Design the lid that closes a drone's motor pod from below and carries the speed controller inside it.
- Pod: round, 94 mm outside, 1.5 mm wall, flat rim. Datum: its centre, x pointing away from the hub.
- Pod screws: three M3 at 41 mm radius, at 0, 142 and 218°.
- Controller: 70 g, 52 mm along x by 36 mm, standing on the lid, with M3 threads at (±20, 0). It gets rid of its heat through its base.
- Rotor wash blows over the outside. Water that gets into the pod must run out in flight position.
- Farm chemicals and hosing.
- The lid comes off for service with a hand key.
- 1,200 a year.

The controller needs a heat path as much as a shelf, so the lid is metal: a flat disc of 1.52 mm 5052-H32, with the controller screwed straight to it and moving air underneath. 5052 resists wet corrosion well, and anodising adds to that.

The disc is 93 mm across, 0.5 mm inside the pod's edge all round, so it doesn't stand proud if the holes let it shift a little. Five 3.4 mm holes take the pod and controller screws. Two 4 mm drains sit at y = ±36. The controller covers only ±18 mm, so both stay open, and they lie close to the pod's wall.

There are no bends or threads. The laser cuts the whole part, and tumbling takes the edges off before anodising.

CAD program (CadQuery, mm):

```python
"""Pod cover."""

from math import cos, radians, sin
import cadquery as cq

COLUMN_R = 41
COLUMN_ANGLES = (0, 142, 218)
COVER_D, COVER_T, DRAIN_D, DRAINS = 93, 1.52, 4, ((0, 36), (0, -36))
ESC_HOLES = ((-20, 0), (20, 0))
CLEAR = {3: 3.4, 4: 4.5, 5: 5.5}


def polar(r, angle):
    return r * cos(radians(angle)), r * sin(radians(angle))


COLUMNS = [polar(COLUMN_R, a) for a in COLUMN_ANGLES]

result = (
    cq.Workplane("XY")
    .circle(COVER_D / 2)
    .pushPoints([*COLUMNS, *ESC_HOLES])
    .circle(CLEAR[3] / 2)
    .pushPoints(DRAINS)
    .circle(DRAIN_D / 2)
    .extrude(COVER_T)
)
```
